A fluted roller meters granules inside a nylon housing. One cover on each side closes the housing and carries the roller's bearing.

- The housing's bore is 51.4 mm, and the roller in it is 50 mm across, so the cover must hold the roller central. Measure depths from the housing's side face.
- The roller's hub ends 2.3 mm inside that face and should run up against the bearing with a few tenths of play.
- Bearing: 8 × 22 × 7 mm, sealed. Its 8 mm shaft passes out through the cover on the drive side.
- Two M4 bolts, 82 mm apart across the axis, clamp both covers and a gearmotor, which sits flat on one of them.
- Peak torque 6 N·m.
- Dusty, corrosive granules.
- One piece for either side, 160 a year.

The roller has only 0.7 mm of room all round, so bearing seat and locating spigot must share one axis. I mill both in one set-up from 6061 flat bar. The spigot is 51.0 mm across and 2 mm high, which leaves 0.2 mm a side in the housing.

The bearing is pressed into a 21.99 mm seat, a hold that metal keeps and nylon would lose by creeping. The seat is 7 mm deep from the spigot's end, so the bearing stands 2 mm inside the housing and the roller's hub has 0.3 mm of play.

The flange is 9 mm thick. Behind the bearing 4 mm remains as a shoulder, with a 17 mm hole that supports the outer ring and clears the inner ring and shaft. The outline is an oval, 94 × 56 mm, with ears for the two bolts; 6 N·m puts only 73 N on each. Anodising protects it against fertilizer.

The model, in OpenSCAD:

```openscad
// Meter cover. The spigot points to -z.

$fn = 96;

CLEAR = 4.5;  // M4 clearance holes
METER_BOLTS = 82;
METER_BORE = 51.4;
COVER_T = 9;
COVER_SPIGOT = 2;
COVER_PLAY = 0.4;
COVER_D = 56;
COVER_EAR = 6;
COVER_HOLE = 17;
SMALL_BEARING = [8, 22, 7];  // 608-2RS
SMALL_SEAT = SMALL_BEARING[1] - 0.01;
BOTH = [-1, 1];
eps = 0.01;

// An oval flange.
module cover_outline() {
    hull() {
        circle(d = COVER_D);
        for (side = BOTH)
            translate([side * METER_BOLTS / 2, 0])
                circle(r = COVER_EAR);
    }
}

module cover() {
    difference() {
        union() {
            linear_extrude(COVER_T)
                cover_outline();
            translate([0, 0, -COVER_SPIGOT])
                cylinder(d = METER_BORE - COVER_PLAY, h = COVER_SPIGOT + 1);
        }
        translate([0, 0, -COVER_SPIGOT - eps])
            cylinder(d = SMALL_SEAT, h = SMALL_BEARING[2] + eps);
        cylinder(d = COVER_HOLE, h = COVER_T + eps);
        for (side = BOTH)
            translate([side * METER_BOLTS / 2, 0, -eps])
                cylinder(d = CLEAR, h = COVER_T + 2 * eps);
    }
}

cover();
```
